Where a vibraphone's outer rail meets its end block, the glued joint needs a backup against being pulled open.

- The rail's outer face and the block's inner face meet at 98.1 degrees. The bracket sits in that angle.
- Both are beech. The rail is 48 mm high and 16 mm thick; the block is 30 mm thick.
- Pilot holes for 3.5 mm wood screws are 16 mm from the corner line on both faces, 16 mm above and below the rail's mid-height.
- If the glue fails, one bracket must hold 200 N along the rail.
- It should fit at either end of the block, left or right.
- Room: 30 mm along each face.
- 800 a year, for indoor use.

An angle of 2 mm DC01 sheet, laser-cut, bent once and powder-coated black, needs no tool of its own.

It is bent to 98.1 degrees so that both legs lie flat and the screws don't strain the joint. The legs are 23 mm long, which leaves 5 mm of steel beyond each 4 mm hole. The height of 44 mm keeps it within the rail's 48 mm. The holes are symmetrical about mid-height, so turning the bracket over makes it the other hand.

With 200 N along the rail, the leg on the block bends over the 15 mm from its screws to the rail leg: 3,000 N·mm / 24 mm³ beside the holes = 125 MPa, below the sheet's yield of at least 140 MPa. The holes lie over 10 mm from the bend, so bending doesn't distort them.

The part in FreeCAD (millimetres):

```python
"""Bass corner bracket."""

from math import atan, cos, degrees, radians, sin, tan
import FreeCAD as App
import Part
from FreeCAD import Vector

PITCH = 42
LENGTH_STEP = 7.5
OUTER = 0.8
BASS = 1
SHEET = 2
CORNER_LEG, CORNER_H, CORNER_HOLE, FIXING_Z = 23, 44, 16, (-16, 16)
SCREW_HOLE = 4


def slant(share, side):
    return side * degrees(atan(share * LENGTH_STEP / PITCH))


def corner_angle(end):
    return 90 + end * slant(OUTER, 1)


def nearest_edge(shape, point):
    return min(shape.Edges, key=lambda e: e.CenterOfMass.distanceToPoint(point))


end = BASS
angle = corner_angle(end)
c, s = cos(radians(angle)), sin(radians(angle))
knee = (SHEET / tan(radians(angle / 2)), SHEET)

# Sheet bent to an inside radius of one thickness
outline = [
    (0, 0),
    (CORNER_LEG, 0),
    (CORNER_LEG, SHEET),
    knee,
    (CORNER_LEG * c + SHEET * s, CORNER_LEG * s - SHEET * c),
    (CORNER_LEG * c, CORNER_LEG * s),
    (0, 0),
]
profile = Part.makePolygon([Vector(x, y, -CORNER_H / 2) for x, y in outline])
corner = Part.Face(profile).extrude(Vector(0, 0, CORNER_H))
corner = corner.makeFillet(SHEET, [nearest_edge(corner, Vector(*knee, 0))])
corner = corner.makeFillet(2 * SHEET, [nearest_edge(corner, Vector(0, 0, 0))])

# Screw holes, two in each leg
leg_holes = Part.makeCompound([
    Part.makeCylinder(SCREW_HOLE / 2, SHEET, Vector(CORNER_HOLE, 0, z), Vector(0, 1, 0))
    for z in FIXING_Z
])
rail_holes = leg_holes.mirror(Vector(0, 0, 0), Vector(0, 1, 0)).rotated(
    Vector(0, 0, 0), Vector(0, 0, 1), angle
)

result = corner.cut(leg_holes).cut(rail_holes)
Part.show(result)
```
